A pneumatic gripper has two of these swinging jaws, to which the user bolts fingers. Datum: the pivot axis, jaw upright, x outward, z towards the tip.

- Pivot pin: 4 mm. The jaw swings from 1.6° inward of upright to 90° outward.
- Drive: a hardened roller, 5 mm across and 5.7 mm long, moves straight along x −7.5, from z −7.0 (jaw inward) to z +8.3 (jaw level).
- The roller's carrier has a 6 mm wide gap that ends at x −13.5.
- The housing's slot is 5.1 mm wide and ends at x −10.6 in the roof, which lies from z 12 to z 14.5; under the roof the housing is open further inward. Outward of x 3.0 the slot has a floor at z −4.8.
- Fingers: two M4 screws with a 3 mm dowel between them, outside the housing.
- Grip: strongest when upright, at least 15 mm of effective arm. Worst roller pull along z: 385 N.
- Static load at the fingers: 75 N, also sideways.
- Room: 41 mm from the pivot.
- 6,000 a year; food-grade grease.

All the detail lies in one flat outline, which suits pressing and sintering at 6,000 a year. The steel is hardened, then ground on its sides, fork, pivot bore and dowel hole.

An open fork takes the roller. Set 50° below level when the jaw is upright, it gives a 15.4 mm arm there, so 385 N makes 5.9 N m. Its centre line passes 1.5 mm above the pivot, which leaves the gripping prong 3.85 mm thick at the root relief; nominal bending is about 200 MPa. The fork is 5.04 mm wide, for a free-rolling fit. Its prongs end at radius 12.8 mm, 0.7 mm short of the end of the carrier's gap.

The blade is 13 × 5 mm and reaches 35 mm. A sideways 75 N at the fingers, 24.6 mm out, bends it at 34 MPa. A 45° notch starting at z 15.8 clears the roof when the jaw swings inward. Edge bevels end in a 0.15 mm flat, which keeps the punch's rim strong.

The part in FreeCAD (millimetres):

```python
"""Jaw. With stock: the jaw as sintered, before its sides, fork, pivot bore and dowel hole are ground."""

import math
import FreeCAD as App
import Part
from FreeCAD import Vector

PIVOT_PIN = 4
JAW_T, JAW_L = 5, 35
JAW_BEVEL, JAW_LAND = 0.2, 0.15  # each edge is a bevel that ends in a flat, which keeps the punch's rim strong
BLADE_W, BLADE_X, BLADE_ROOT = 13, -4, 14.5
TIP_R = 0.6
NOTCH_Z, NOTCH_R = 15.8, 1.5  # 45 degree notch that clears the housing's roof
SECTOR_R, SECTOR_START = 14.2, 147  # the root's rim, and the angle at which it begins
HUB_R = 5
PIVOT_BORE = PIVOT_PIN + 0.03  # running fit
FINGER_Z, FINGER_PITCH, FINGER_SCREW, FINGER_DOWEL = 24.6, 11.4, 4.3, 3  # two M4 screws (ISO 273 fine) and a 3 H8 dowel
FORK_ANGLE, FORK_OFFSET = 50, 1.5  # the fork passes above the pivot, which thickens the prong that grips
FORK_W, FORK_R, PRONG_R, SECTOR_END = 5.04, 12.8, 0.8, 175  # the rim falls back to the fork, clear of the roller's carrier
FORK_START, FORK_RELIEF = 6.4, 5.3  # round relief at the fork's root, for the grinding wheel


def polar(r, degrees):
    return Vector(r * math.cos(math.radians(degrees)), r * math.sin(math.radians(degrees)), 0)


def arc(r, start, end):
    return Part.Arc(polar(r, start), polar(r, (start + end) / 2), polar(r, end)).toShape()


def uprights(blank):
    """The edges at the corners of a blank that is 1 thick."""
    return [e for e in blank.Edges if e.BoundBox.ZLength > 0.5]


def corner(blank, point):
    """The upright edge nearest to a point of the outline."""
    return min(uprights(blank), key=lambda e: (e.CenterOfMass - point).Length)


def jaw_outline(stock=0):
    """Blade, notch, sector with its fork, and hub; stock stays on the fork's flanks for grinding."""
    inner, outer = BLADE_X - BLADE_W / 2, BLADE_X + BLADE_W / 2
    fork = 180 + FORK_ANGLE
    fork_start = SECTOR_END + math.degrees(math.acos(FORK_R / SECTOR_R))
    fork_end = fork + math.degrees(math.asin(HUB_R / FORK_R))
    hub_end = math.degrees(math.atan2(BLADE_ROOT, outer) - math.acos(HUB_R / math.hypot(outer, BLADE_ROOT)))
    normal, lip, down = polar(1, SECTOR_START), Vector(inner, NOTCH_Z, 0), polar(1, -45)
    notch = lip + down * ((SECTOR_R - normal.dot(lip)) / normal.dot(down))
    tips = [Vector(outer, JAW_L, 0), Vector(inner, JAW_L, 0)]
    blade = Part.makePolygon([polar(HUB_R, hub_end), Vector(outer, BLADE_ROOT, 0), *tips, lip, notch,
                              polar(SECTOR_R, SECTOR_START)])
    wire = Part.Wire([
        *blade.Edges,
        arc(SECTOR_R, SECTOR_START, SECTOR_END),
        Part.LineSegment(polar(SECTOR_R, SECTOR_END), polar(FORK_R, fork_start)).toShape(),
        arc(FORK_R, fork_start, fork_end),
        Part.LineSegment(polar(FORK_R, fork_end), polar(HUB_R, fork + 90)).toShape(),
        arc(HUB_R, fork + 90, hub_end + 360),
    ])
    # the corners are rounded on a thin blank, whose top face is the outline
    blank = Part.Face(wire).extrude(Vector(0, 0, -1))
    width = FORK_W - 2 * stock
    slot = Part.makeBox(SECTOR_R, width, 3, Vector(0, -width / 2, -2))
    slot = slot.fuse(Part.makeCylinder(FORK_RELIEF / 2, 3, Vector(0, 0, -2)))
    slot.Placement = App.Placement(polar(FORK_START, fork) + polar(FORK_OFFSET, fork - 90),
                                   App.Rotation(Vector(0, 0, 1), fork))
    blank = blank.cut(slot)
    prongs = [e for e in uprights(blank) if e.CenterOfMass.y < -HUB_R
              and math.hypot(e.CenterOfMass.x, e.CenterOfMass.y) > FORK_R - 0.01]
    blank = blank.makeFillet(PRONG_R, prongs)
    blank = blank.makeFillet(HUB_R, [corner(blank, polar(SECTOR_R, SECTOR_END))])
    blank = blank.makeFillet(NOTCH_R, [corner(blank, notch)])
    blank = blank.makeFillet(TIP_R, [corner(blank, p) for p in [*tips, lip]])
    return max(blank.Faces, key=lambda f: f.CenterOfMass.z)


def jaw_holes():
    """x, z and diameter of the pivot bore, the finger's dowel hole and its two screw holes."""
    return [(0, 0, PIVOT_BORE), (BLADE_X, FINGER_Z, FINGER_DOWEL),
            *[(BLADE_X, FINGER_Z + side * FINGER_PITCH / 2, FINGER_SCREW) for side in (-1, 1)]]


def jaw_plate(half, stock=0, land=0):
    """The outline with its holes, half thick each way and set back by land; stock stays in the two bores that are ground."""
    outline = jaw_outline(stock)
    if land:
        outline = outline.makeOffset2D(-land)
    plate = outline.translated(Vector(0, 0, -half)).extrude(Vector(0, 0, 2 * half))
    for x, z, d in jaw_holes():
        r = d / 2 - stock * (d != FINGER_SCREW) + land
        plate = plate.cut(Part.makeCylinder(r, 2 * half + 2, Vector(x, z, -half - 1)))
    return plate


stock = 0

half = JAW_T / 2 + stock
jaw = jaw_plate(half, land=JAW_LAND)
jaw = jaw.makeChamfer(JAW_BEVEL + stock, [e for e in jaw.Edges if abs(abs(e.CenterOfMass.z) - half) < 0.001])
jaw = jaw.fuse(jaw_plate(JAW_T / 2 - JAW_BEVEL, stock)).removeSplitter()

result = jaw.rotated(Vector(0, 0, 0), Vector(1, 0, 0), 90)
Part.show(result)
```
